- Closes the greased bevel-gear room in the wrist of a welding arm. Fitters take it off to set the gears.
- Datum: the room's axis. The room opens as a 44 mm bore in a flat milled face.
- Three M3 threads on a 64 mm circle, at 60°, 180° and 300° from the direction of the tool.
- A 1 mm rubber gasket is squeezed to 0.8 mm under it.
- Toward the tool, the milled face ends 36 mm from the axis, and a recess cuts its middle back to 34.
- Six M4 screws hold the wrist to its reducer. Their heads lie 2 mm under the milled face, in 8 mm counterbores on a 54 mm circle, at 30°, 90° and on every 60°.
- A gear turns within 5 mm of the face, inside.
- IP65. It moves with the wrist, at the far end of the arm.
- One an arm, 400 arms a year.

The milled face ends 36 mm away, and that sets the size: a disc 72 mm across. It overlaps the 44 mm bore by 14 mm, of which 12 bear on metal where the recess cuts in. The six counterbores break into that land, from 27 − 4 = 23 to 27 + 4 = 31 mm from the axis. Outside them 36 − 31 = 5 mm is left for the gasket, and that is where the seal is narrowest.

Three screws are few for a seal, so they stand far out on that land. Between hole and bore there remain 32 − 1.7 − 22 = 8.3 mm of unbroken rubber. The 2 mm sheet bridges 55 mm from screw to screw; whether it presses evenly enough for IP65 is to be tested.

Aluminium keeps it to 22 g at the end of the arm. It stays flat on the inside, away from the gear. The blank is laser cut with three 3.4 mm holes and powder coated.

CAD program (FreeCAD, mm):

```python
"""Bevel cap. The room's axis is y, and x points to the tool; the milled face lies at y = -29, and the cap's outside looks to +y."""

import math
import FreeCAD as App
import Part
from FreeCAD import Vector

GASKET_GAP = 0.8


def ring(count, circle, start=0):
    angles = [math.radians(start + 360 * k / count) for k in range(count)]
    return [(circle / 2 * math.cos(a), circle / 2 * math.sin(a)) for a in angles]


WRIST_HUB_FAR = -29
BEVEL_CAP_RADIUS, BEVEL_CAP_THICK = 36, 2
SCREW_CLEARANCE = 3.4  # M3

y = WRIST_HUB_FAR + GASKET_GAP
axis = Vector(0, 1, 0)

cap = Part.makeCylinder(BEVEL_CAP_RADIUS, BEVEL_CAP_THICK, Vector(0, y, 0), axis)
holes = [Part.makeCylinder(SCREW_CLEARANCE / 2, BEVEL_CAP_THICK + 2, Vector(x, y - 1, z), axis) for x, z in ring(3, 64, 60)]

result = cap.cut(holes)
Part.show(result)
```
